Design the frame round the top of a welded aluminium robot hull, on which the lid is screwed down against hose water. The hull measures 820 × 400 mm outside, with 4 mm side walls and 3 mm end walls. The lid's 3 mm flange has 18 holes for M5 × 12 screws, each with a 1 mm sealing washer under its head. From the hull's centre they lie at x = ±188 all along the sides, in steps of 132.7 mm up to y = ±398, and at x = ±62.7 on both ends.

Between frame and lid lies a foam gasket, set in 2 mm from the outer edge. At each screw a washer 12 mm across and 1.6 mm thick stops the squeeze, in a 12.4 mm hole of the foam. Motors and gearboxes go in through the opening, so keep it large. Twenty are needed a year.

The frame joins a welded 5052 hull, so it is 5052 too, laser-cut in one piece from 8 mm plate and tapped M5. One piece has no joints for the gasket to bridge.

The thickness follows from the screw. Of its 12 mm, the sealing washer takes 1, the flange 3 and the stop washer 1.6, which leaves 6.4 mm of thread. In 8 mm the screw holds well and its end stays inside the metal.

Between screws the frame is only 14 mm wide, which keeps the opening at 372 × 792 mm. At the screws that would not do: they stand 12 mm from the edge, so a 12 mm washer would overhang. There the frame widens to 23 mm, an 11 mm radius round each hole, which leaves 4.8 mm of foam inboard of the washer's hole. The inside corners are rounded.

The part in FreeCAD (millimetres):

```python
"""Rim."""

import math

import FreeCAD as App
import Part
from FreeCAD import Vector

HULL_L, HULL_W = 820, 400
RIM_W, RIM_NARROW, RIM_T = 23, 14, 8  # at the screws and between them
LID_SCREW_X, LID_SCREW_Y = 188, 398
LID_SCREWS = [(LID_SCREW_X * i / 3, LID_SCREW_Y * j / 3) for i in (-3, -1, 1, 3) for j in range(-3, 4) if 3 in (abs(i), abs(j))]


def holes(shape, diameter, points, start, end):
    """Drills the shape at these points, from start to end along z."""
    return shape.cut([Part.makeCylinder(diameter / 2, end - start, Vector(x, y, start)) for x, y in points])


def centred_box(width, length, height):
    """A box centred on the z axis, standing on z = 0."""
    return Part.makeBox(width, length, height, Vector(-width / 2, -length / 2, 0))


def round_upright_edges(shape, radius):
    """Fillets all the edges that run along z."""
    edges = [e for e in shape.Edges if abs(e.tangentAt(e.FirstParameter).z) > 0.99]
    return shape.makeFillet(radius, edges)


def rim_frame(inset):
    """The rim's frame, widened round each screw."""
    opening = centred_box(HULL_W - 2 * RIM_NARROW, HULL_L - 2 * RIM_NARROW, RIM_T)
    posts = []
    for x, y in LID_SCREWS:
        post = Part.makeCylinder(RIM_W - (HULL_W / 2 - LID_SCREW_X), RIM_T, Vector(x, y, 0))
        # the cylinder's seam faces outwards, clear of the opening
        post.rotate(Vector(x, y, 0), Vector(0, 0, 1), math.degrees(math.atan2(y, x)))
        posts.append(post)
    opening = round_upright_edges(opening.cut(posts), 6)
    frame = round_upright_edges(centred_box(HULL_W - 2 * inset, HULL_L - 2 * inset, RIM_T), 2)
    return frame.cut(opening)


rim = holes(rim_frame(0), 5, LID_SCREWS, 0, RIM_T)

result = rim
Part.show(result)
```
